This is one crosswise rib in an airship's tail fin. It holds the fabric covers to shape and joins the two spars.

Distances run forward from the front face of the rear spar's web:
- Rear spar: a channel 159.4 mm wide outside, 1 mm sheet, its legs pointing forward and ending 29 mm from the datum.
- Main spar: a round tube of 50 mm, centred at 1,204 mm, passing square through the rib.
- Covers: inside faces 159.4 mm apart up to 2,367 mm, then curving in to about 34 mm apart at 2,866 mm, where the leading-edge tube begins.
- Air load: about 150 N sideways, spread over the length.
- It sits at the ship's tail, so weight counts.
- Damp and frost inside the fin.
- Sixteen a year.

The load is light and the part is long, so stiffness for weight decides. I use 4 mm plywood, which also glues well to spars and fabric. Left bare, it would swell, delaminate and in time rot in the fin's damp and frost. So the sheet is birch plywood with weatherproof glue (EN 314-2 class 3), and after cutting, its faces and all cut edges get two coats of varnish, except where they are glued. The varnish adds about 40 g to a rib of 0.6 kg. Outline, notches and windows are cut by laser.

The outline is the inside of the covers, so the rib touches them along both edges. At the rear, two notches let it sit inside the channel. The main spar's hole is 50.2 mm, enough for the tube to slide through and for a thin glue line.

Eight windows, 104 mm wide with 20 mm corner radii, take out about half of the area. They leave edge strips of 28 mm where the sides are straight and 35 mm webs between windows. The windows stop 60 mm short of the main spar's centre on each side, so the wood round the hole stays whole.

The part in FreeCAD (millimetres):

```python
"""Fin rib A. y runs forward from the ship's tail: the front face of the rear spar's web lies at y = 3796. The rib's face toward the hull lies on z = 0."""

import math
import FreeCAD as App
import Part
from FreeCAD import Vector

FIN_TIP = 4700
LIGHT_SKIN = 0.3
FIN_HALF = 80
FIN_LEADING = ((6800, 2805), (5650, FIN_TIP))
HINGE_Y = 3760
HINGE_GAP = 35
NOSE_ANGLE = 17
LEADING_TUBE_D = 25
SPAR_T = 1
SPAR_FLANGE = 30
MAIN_SPAR_Y = 5000
MAIN_SPAR_D = 50
HINGES_Z = (2571, 3402, 4152)
RIB_T = 4  # birch plywood, EN 314-2 class 3; faces and cut edges varnished twice, except where they are glued
HINGE_RIBS = [z - RIB_T // 2 for z in HINGES_Z[1:]]  # a rib backs each hinge
FIN_RIBS = (2980, *HINGE_RIBS)
INNER_HALF = FIN_HALF - LIGHT_SKIN
SIDES = (1, -1)  # starboard, port


def sin(a):
    return math.sin(math.radians(a))


def cos(a):
    return math.cos(math.radians(a))


def bearing_of(a, b):
    return math.degrees(math.atan2(b[1] - a[1], b[0] - a[0]))


SWEEP = bearing_of(*FIN_LEADING) - 90
FIN_WEB_Y = HINGE_Y + HINGE_GAP

# The cover's flank, square to the leading edge: the radius of its inner face and the depth of its centre
FLANK_R = (INNER_HALF - LEADING_TUBE_D / 2 * cos(NOSE_ANGLE) - 10 * sin(NOSE_ANGLE)) / (1 - cos(NOSE_ANGLE))
FLANK_DEPTH = LIGHT_SKIN + LEADING_TUBE_D / 2 + 10 * cos(NOSE_ANGLE) + (FLANK_R - LEADING_TUBE_D / 2) * sin(NOSE_ANGLE)


def behind_edge(depth, z):
    """The y at height z of the line that runs depth inside the leading edge."""
    y, top = FIN_LEADING[1]
    return y + (top - z) * sin(SWEEP) / cos(SWEEP) - depth / cos(SWEEP)


def flank_arc(side, fore, z):
    """The inside of a cover's flank at height z, from fore back to where it runs straight."""
    centre = Vector(side * (INNER_HALF - FLANK_R), behind_edge(FLANK_DEPTH, z), 0)
    length = FLANK_R / cos(SWEEP)  # the sweep stretches the flank's circle along y
    ellipse = Part.Ellipse(centre + Vector(0, length, 0), centre + Vector(side * FLANK_R, 0, 0), centre)
    return Part.ArcOfEllipse(ellipse, math.acos((fore - centre.y) / length), math.pi / 2)


def rib_section(z):
    """The room inside the covers at a rib's upper face, less what the rib gives up to sit inside the rear spar's flanges."""
    fore = behind_edge(LEADING_TUBE_D + LIGHT_SKIN, z + RIB_T)
    arcs = [flank_arc(side, fore, z + RIB_T) for side in SIDES]
    edge = INNER_HALF - SPAR_T - 0.1
    half = [
        (INNER_HALF, behind_edge(FLANK_DEPTH, z + RIB_T)),
        (INNER_HALF, FIN_WEB_Y + SPAR_FLANGE + 1),
        (edge, FIN_WEB_Y + SPAR_FLANGE + 1),
        (edge, FIN_WEB_Y + SPAR_T + 2),
        (edge - 2, FIN_WEB_Y + SPAR_T),
    ]
    points = [Vector(x, y, 0) for x, y in half] + [Vector(-x, y, 0) for x, y in half[::-1]]
    front = Part.LineSegment(arcs[1].StartPoint, arcs[0].StartPoint)
    return Part.Face(Part.Wire([arcs[0].toShape(), *Part.makePolygon(points).Edges, arcs[1].toShape(), front.toShape()]))


def lightening(aft, fore, width=104, web=35, longest=300):
    """A row of slots that fills the chord from aft to fore."""
    count = math.ceil((fore - aft + web) / (longest + web))
    pitch = (fore - aft + web) / count
    slots = []
    for k in range(count):
        slot = Part.makeBox(width, pitch - web, RIB_T, Vector(-width / 2, aft + k * pitch, 0))
        slots.append(slot.makeFillet(20, [e for e in slot.Edges if e.BoundBox.ZLength > RIB_T / 2]))
    return slots


def make_fin_rib(z):
    rib = rib_section(z).extrude(Vector(0, 0, RIB_T))
    holes = lightening(FIN_WEB_Y + 60, MAIN_SPAR_Y - 60)
    holes += lightening(MAIN_SPAR_Y + 60, behind_edge(330, z))
    holes.append(Part.makeCylinder(MAIN_SPAR_D / 2 + 0.1, RIB_T, Vector(0, MAIN_SPAR_Y, 0)))
    return rib.cut(holes)


result = make_fin_rib(FIN_RIBS[0])
Part.show(result)
```
